Design the bracket that joins a dispenser's nozzle arm to its vertical guide and carries the height lock. Datum: the centre of the carriage's face, x outwards, z up, y to the right.

- Carriage: 27 mm wide, 45 mm high, four M3 threads on a 20 mm square.
- Lock rod: 6 mm, vertical, at x = 22. It passes through freely. Its two holders, 20 mm wide, reach out to x = 29 and stop the carriage at either end of its travel.
- Lock lever: pivots on a 3 mm pin at x = 6, z = 18.5, and extends to x = 85. A 6 mm spring, 15 mm long as fitted, lifts it at x = 35. When squeezed it must stop level, its underside at z = 17. The other fingers need a fixed rest below its end.
- Nozzle arm: an 18 mm high bar centred on z = -34.5. It starts at x = 67 and mates at y = -4; its position must repeat after removal.
- A sensor, 8 mm square, sits on the other side, with M3 threads at x = 67.4 and 77.4.

From x = 45 outwards everything passes a slot 20 mm wide. The nozzles stand in a row at y = 15, from x = 113 to 177, and any of them may be pushed down with 20 N. 300 a year.

One milled piece of 6061 keeps pivot, rod hole and arm joint in line. It is profiled lying on its side, then thinned from both sides to what each zone needs.

The foot is 7 mm thick and as wide as the carriage. Beyond it the web narrows to 14 mm, which just clears the four screw heads and leaves 3.5 mm beside the 7 mm rod hole. A 6 mm wide ear holds the lever's pin. A 6.5 mm pocket guides the spring, and a small step at z = 17 stops the lever.

The fixed finger is 8 mm wide and 5 mm thick and ends at x = 83, under the lever's tip.

For the arm there is a blade 5 mm thick and 18 mm high. It hangs from the web by a neck 12 mm wide, which starts at x = 32 to pass in front of the lower rod holder. A 20 N push at the farthest nozzle bends the neck across its width with 20 x 139 = 2,780 N mm, or 23 MPa, and across its thickness with 20 x 16.5 = 330 N mm, or 7 MPa. The 30 MPa in all is far below the 240 MPa at which 6061-T6 yields. Two M3 threads clamp the arm, and two 2.5 mm dowel holes make its position repeat.

The part in build123d (millimetres):

```python
"""Height slide."""

from build123d import *

PRESS = 0.02
BULKHEAD_X = 70
CARRIAGE_L = 45
CARRIAGE_W = 27
CARRIAGE_H = 13
CARRIAGE_HOLES = [(a, b) for a in (-10, 10) for b in (-10, 10)]
GAP = 0.5
SPRING_D = 6
STAGE_X = 228
SENSOR_HOLES = (14, 24)
SENSOR_RANGE = 3
WELL_PITCH = 9
ARM_Y = -20
LIFT_Z = 122.5
LIFT_X = BULKHEAD_X + CARRIAGE_H
LIFT = Pos(LIFT_X, ARM_Y, LIFT_Z)
ROD_X = 22
ROD_D = 6
WEB_HALF, FINGER_HALF, EAR_HALF, SLIDE_FOOT = 7, 4, 3, 7
LEVER_PIVOT = (6, 18.5)
LEVER_T = 3
LEVER_SPRING = (35, 3)
ARM_Z = 88
ARM = Pos(STAGE_X, ARM_Y, ARM_Z)
BAR_HALF = 9
BLADE_Y = (-4, 1)
ROOT_HOLES = [(-59, -5), (-59, 5)]
ROOT_DOWELS = [(-62.5, 0), (-55.5, 0)]
FLAG = (9, 10, 0.5)
SADDLE_X = (-49, 38)
ROW_STEP = WELL_PITCH / 4
TYPE_SENSOR_X = SADDLE_X[0] - FLAG[2] - ROW_STEP / 2 - SENSOR_RANGE  # the sensor's end face, placed to switch half way through the nozzle row's 2.25 mm shift
CLEAR = {2.5: 2.9, 3: 3.4, 4: 4.5}
CUT = Mode.SUBTRACT
DOWN = (Align.CENTER, Align.CENTER, Align.MAX)
WAY = {"+X": (1, 0, 0), "-X": (-1, 0, 0), "+Y": (0, 1, 0), "-Y": (0, -1, 0), "+Z": (0, 0, 1), "-Z": (0, 0, -1)}


def on(face, level, points=((0, 0),)):
    """Places on a face that looks that way; points give the other two coordinates in x, y, z order."""
    k = "XYZ".index(face[1])
    return [Plane((*p[:k], level, *p[k:]), (0, 1, 0) if k == 0 else (1, 0, 0), WAY[face]).location for p in points]


def span(a0, a1, b0, b1, r=0, mode=Mode.ADD):
    """A rectangle between limits, in the open sketch."""
    with Locations(((a0 + a1) / 2, (b0 + b1) / 2)):
        if r:
            RectangleRounded(abs(a1 - a0), abs(b1 - b0), r, mode=mode)
        else:
            Rectangle(abs(a1 - a0), abs(b1 - b0), mode=mode)


def holes(places, d, depth):
    with Locations(*places):
        Cylinder(d / 2, depth, align=DOWN, mode=CUT)


def countersunk(places, d, depth, sunk=0):
    holes(places, CLEAR[d], depth)
    with Locations(*places):
        Cone(d / 2, 1.12 * d + sunk, 0.62 * d + sunk, align=DOWN, mode=CUT)


TYPE_SENSOR_HOLES = [(TYPE_SENSOR_X - a, 0) for a in SENSOR_HOLES]

arm, low, top, front = LIFT.inverse() * ARM, -CARRIAGE_L / 2, 14, 44
z, tip, stop = ARM_Z - LIFT_Z, STAGE_X - LIFT_X + ROOT_HOLES[0][0] + 6, LEVER_PIVOT[1] - LEVER_T / 2
with BuildPart() as p:
    with BuildSketch(Plane.XZ) as s:  # ear, the lever's stop, fixed finger and blade
        Polygon((0, -low), (0, low), (32, low), (32, z - BAR_HALF), (tip, z - BAR_HALF), (tip, z + BAR_HALF), (front, z + BAR_HALF), (front, -4),
                (83, -4), (83, 1), (front, 1), (front, stop), (front - 3, stop), (front - 3, top), (10, top), (10, -low), align=None)
        fillet([s.vertices().sort_by_distance(c)[0] for c in ((32, low), (front, z + BAR_HALF), (front, -4), (front, 1), (front - 3, top), (10, top))], 2.8)
        fillet(s.vertices().group_by(Axis.X)[-1], 2)
    extrude(amount=CARRIAGE_W / 2, both=True)
    for side, blade in ((1, -BLADE_Y[0]), (-1, BLADE_Y[1])):  # thinned from both sides to web, ear, finger and blade
        for half, box in ((WEB_HALF, (SLIDE_FOOT, tip, 2 * z, -low)), (EAR_HALF, (0, 20, top, -low)), (FINGER_HALF, (front, tip, -12, 8)), (blade, (20, tip, 2 * z, low))):
            with BuildSketch(Plane.XZ.offset(side * half)):
                span(*box)
            extrude(amount=side * CARRIAGE_W, mode=CUT)
    holes(on("-X", 0, CARRIAGE_HOLES), CLEAR[3], SLIDE_FOOT)
    holes(on("+Z", top, [(ROD_X, 0)]), ROD_D + 1, top - low)
    holes(on("+Z", stop, [(LEVER_SPRING[0], 0)]), SPRING_D + GAP, stop - LEVER_SPRING[1])
    holes(on("-Y", -EAR_HALF, [LEVER_PIVOT]), 3 - PRESS, 2 * EAR_HALF)
    holes([arm * place for place in on("-Y", BLADE_Y[0], ROOT_HOLES)], 3, 6)
    holes([arm * place for place in on("-Y", BLADE_Y[0], ROOT_DOWELS)], 2.5, 6)
    countersunk([arm * place for place in on("-Y", BLADE_Y[0], TYPE_SENSOR_HOLES)], 3, 6)

result = p.part
```
